This part joins a hanging robot's swing reducer to its turret and carries the swing motor. Heights count from the reducer's output face, away from the ceiling. That face has a 400 mm pilot and M16 threads on a 344 mm circle. The turret sits at 32 mm, with a 518 mm bore and 24 M16 screws on a 544 mm circle: 20 go into its threads, and four come from its side into threads in this part. The motor's face is at 115 mm and its axis 160 mm off centre, 227 degrees anticlockwise from forward as seen from below, where the arm's rear link passes it, with a 114.3 mm pilot and four M12 on a 200 mm circle. Its 85 mm pinion drives a 245 mm central gear between 20 and 50 mm. The gear's bearing, 150 mm outside, sits at 60 to 76 mm, and a 120 mm seal round a fixed 100 mm tube at 78 to 90 mm. A stop dog under the rim, at 307 mm radius, takes 12 kN m. The arm hangs on it with 20 kN and 23 kN m. 400 a year.

Flange, gear room and motor seat want to be one piece, so I cast it in ductile iron with a cored room for the gear. Both sides are then milled.

The cored room is about 263 mm across, 9 mm clear of the teeth, and a 98 mm bore lets the pinion in from the motor's side. On the turret's full ring, 23 kN m and 20 kN pull the worst of 24 screws with about 8 kN, which is light for M16. Fourteen screws hold the reducer, and the ring is left open where the motor's seat stands.

The rim is 25 mm thick and 660 mm across. The dog's force is 12,000 / 0.307 = 39 kN. A 20 mm dowel takes it at 124 MPa in shear, so the dog's screws only clamp. The bearing's seat is circle-milled with 0.06 mm of play. The motor turns with the table, so the gears' push doesn't travel round the outer ring, and it needs no tight fit.

The part in CadQuery (millimetres):

```python
"""Table. z points away from the ceiling, x forward, and the reducer's output face lies at z = 305."""

import math
import cadquery as cq

DRAFT, STOCK = 1, 3  # sand castings: degrees, and machining stock
LEAD = 1
SPIGOT_PLAY = 0.2
BOND = 0.06
PITCH = {12: 1.75}
TAP_DRILL = {12: 10.2}
CLEAR = {12: 13.5, 16: 17.5}
MOTOR_SQUARE, MOTOR_PILOT, MOTOR_BOLTS, MOTOR_SCREW = 174, 114.3, 100, 12
J1_OUT_D, J1_OUT_Z, J1_OUT_BOLTS = 400, 305, 172
TUBE_D = 100
TABLE_R, TABLE_Z, TABLE_TOP = 330, 312, 337
J1_MOTOR_AT, J1_MOTOR_Z = 227, 420  # direction of the swing motor, which lets the rear link pass, and its seat
J1_MODULE, J1_PINION_TEETH, J1_WHEEL_TEETH = 2.5, 32, 96
J1_CENTRES = J1_MODULE * (J1_PINION_TEETH + J1_WHEEL_TEETH) / 2
J1_BEARING_Z, J1_SEAL_Z = 365, 383
RIM_BOLTS, RIM_HOLES = 310, 24
DOG_DOWEL = 20
DOG_X, DOG_SCREWS = (RIM_BOLTS * f(math.pi / RIM_HOLES) for f in (math.cos, math.sin))
DRUM_BORE = 256
DRUM_PILOT = 518
DRUM_BOLTS = 272
CENTRE_GEAR_START = 320


def polar(r, angle):
    return r * math.cos(math.radians(angle)), r * math.sin(math.radians(angle))


def ring(r, count, start=0, skip=()):
    """The points of a bolt circle."""
    return [polar(r, start + 360 * k / count) for k in range(count) if k not in skip]


def spun(corners, at=(0, 0)):
    """A body of revolution from its half section (radius, height)."""
    return cq.Workplane("XZ", origin=(*at, 0)).polyline(corners).close().revolve(360, (0, 0, 0), (0, 1, 0))


def rod(d, start, end, points=((0, 0),), island=0):
    """Round bodies from one height to another; island: a spigot left standing."""
    outline = cq.Workplane("XY", origin=(0, 0, start)).pushPoints(points).circle(d / 2)
    if island:
        outline = outline.circle(island / 2)
    return outline.extrude(end - start)


def seat(d, start, end, at=(0, 0)):
    """A bore with a chamfered mouth at its end."""
    r, lead = d / 2, math.copysign(LEAD, end - start)
    return spun([(0, start), (r, start), (r, end - lead), (r + LEAD, end), (0, end)], at)


J1_MOTOR_XY = polar(J1_CENTRES, J1_MOTOR_AT)
TABLE_SCREWS = ring(J1_OUT_BOLTS, 18, J1_MOTOR_AT + 10, skip=(0, 1, 16, 17))
DRUM_SCREWS = ring(DRUM_BOLTS, 24, 7.5, skip=(5, 6, 17, 18))  # from the table's side
LEDGE_SCREWS = [polar(DRUM_BOLTS, a) for a in (82.5, 97.5, -82.5, -97.5)]
J1_GREASE_Z = 405
J1_GREASE = [polar(105, a) for a in (30, 120)]  # inlet and drain; the outlet is in the base, beyond the reducer
DOG_BOLTS = [(DOG_X, s * DOG_SCREWS) for s in (1, -1)]


def motor_pad(margin):
    """The plan of the swing motor's seat."""
    h, c = MOTOR_SQUARE / 2 + margin, 69 + margin / 2
    corners = [(h, -c), (h, c), (c, h), (-c, h), (-h, c), (-h, -c), (-c, -h), (c, -h)]
    return cq.Sketch().polygon([*corners, corners[0]]).vertices().fillet(8)


def table_skin():
    plate = (
        spun([(0, J1_OUT_Z - 8), (212, J1_OUT_Z - 8), (213, TABLE_Z - STOCK), (TABLE_R + 4, TABLE_Z - STOCK),
              (TABLE_R + 3, TABLE_TOP + 7), (150, TABLE_TOP + 7), (147, 408), (0, 408)])
        .faces(">Z").edges().fillet(16)
        .edges("%CIRCLE").filter(lambda e: abs(e.radius() - 150) < 0.1).fillet(5)
    )
    height = J1_MOTOR_Z + STOCK - TABLE_TOP
    pad = (
        cq.Workplane("XY", origin=(J1_CENTRES, 0, TABLE_TOP))
        .placeSketch(motor_pad(2))
        .extrude(height, taper=DRAFT)
        .rotate((0, 0, 0), (0, 0, 1), J1_MOTOR_AT)
    )
    limit = cq.Workplane("XY", origin=(0, 0, TABLE_TOP)).circle(DRUM_BORE - 2).extrude(height, taper=DRAFT)
    return plate.union(pad.intersect(limit))


def gear_room():
    """Room for the centre gear, with draft both ways from the parting."""
    low, parting, high = J1_OUT_Z - 38, TABLE_Z - STOCK, J1_BEARING_Z - STOCK
    slope = math.tan(math.radians(DRAFT))
    return (
        spun([(0, low), (132 - (parting - low) * slope, low), (132, parting), (132 - (high - parting) * slope, high), (0, high)])
        .faces("|Z").edges().fillet(4)
    )


def motor_screw_holes():
    """A blind hole is drilled two pitches past its thread."""
    r, core, depth = MOTOR_SCREW / 2, TAP_DRILL[MOTOR_SCREW] / 2, 21
    deep = depth + 2 * PITCH[MOTOR_SCREW]
    hole = spun([(0, -deep - 0.6 * core), (core, -deep), (core, -depth), (r, -depth), (r, 0), (0, 0)]).val()
    return (
        cq.Workplane("XY", origin=(*J1_MOTOR_XY, J1_MOTOR_Z))
        .pushPoints(ring(MOTOR_BOLTS, 4, J1_MOTOR_AT + 45))
        .eachpoint(lambda loc: hole.moved(loc))
    )


table = (
    table_skin()
    .cut(gear_room())
    .cut(rod(TUBE_D - 2, J1_BEARING_Z - 30, 438))
    .cut(rod(92, CENTRE_GEAR_START - 1, J1_MOTOR_Z + 33, [J1_MOTOR_XY]))
)

# base side
table = (
    table
    .cut(rod(440, J1_OUT_Z - 5, J1_OUT_Z - 13))  # hub face
    .cut(rod(700, TABLE_Z, TABLE_Z - 16, island=420))  # rim, base side
    .cut(seat(J1_OUT_D, J1_OUT_Z, J1_OUT_Z - 5))  # carrier pilot H7
    .cut(rod(252, J1_BEARING_Z, J1_BEARING_Z - 10))  # gear room
    .cut(seat(150 + BOND, J1_BEARING_Z + 16, J1_BEARING_Z))  # bearing seat
    .cut(rod(142, J1_SEAL_Z, J1_SEAL_Z - 2))  # bearing relief
    .cut(seat(120, J1_SEAL_Z + 12, J1_SEAL_Z))  # seal seat H8
    .cut(rod(26, TABLE_TOP - 13, TABLE_TOP - 25, DRUM_SCREWS))  # counterbores
)

# motor and turret side
table = (
    table
    .cut(rod(240, J1_MOTOR_Z, J1_MOTOR_Z + 8, [J1_MOTOR_XY]))  # motor face
    .cut(seat(MOTOR_PILOT, J1_MOTOR_Z - 6, J1_MOTOR_Z, J1_MOTOR_XY))  # motor pilot H7
    .cut(rod(98, J1_BEARING_Z - 8, J1_BEARING_Z + 50, [J1_MOTOR_XY]))  # pinion bore
    .cut(rod(TUBE_D + 4, J1_SEAL_Z + 11, J1_SEAL_Z + 31))  # tube clearance
    .cut(rod(700, TABLE_TOP, TABLE_TOP + 8, island=DRUM_PILOT - SPIGOT_PLAY))  # turret seat
    .cut(rod(700, TABLE_Z - 1, TABLE_Z + 25, island=2 * TABLE_R))  # rim
    .cut(rod(70, TABLE_TOP - 8, TABLE_TOP + 8, [polar(TABLE_R + 24, -75)]))  # rim notch
    .cut(rod(28, TABLE_TOP, TABLE_TOP + 14, TABLE_SCREWS))  # screw spot faces
    .cut(rod(22, J1_GREASE_Z, J1_GREASE_Z + 6, J1_GREASE))  # grease spot faces
)

# holes
table = (
    table
    .cut(rod(CLEAR[16], J1_OUT_Z, TABLE_TOP, TABLE_SCREWS))  # carrier screws
    .cut(rod(CLEAR[16], TABLE_TOP - 13, TABLE_TOP, DRUM_SCREWS))  # turret screws
    .cut(rod(16, TABLE_Z, TABLE_TOP, LEDGE_SCREWS))  # ledge screws, M16
    .cut(motor_screw_holes())
    .cut(rod(12, TABLE_Z, TABLE_TOP, ring(RIM_BOLTS, RIM_HOLES, 180 / RIM_HOLES, skip=(0, RIM_HOLES - 1))))  # holes for further dogs, M12
    .cut(rod(CLEAR[12], TABLE_Z, TABLE_TOP, DOG_BOLTS))  # dog screws
    .cut(rod(DOG_DOWEL, TABLE_Z, TABLE_TOP, [(DOG_X, 0)]))  # dog dowel H7
    .cut(rod(10, J1_BEARING_Z, J1_GREASE_Z, J1_GREASE))  # grease inlet and drain, M10 x 1
)

result = table
```
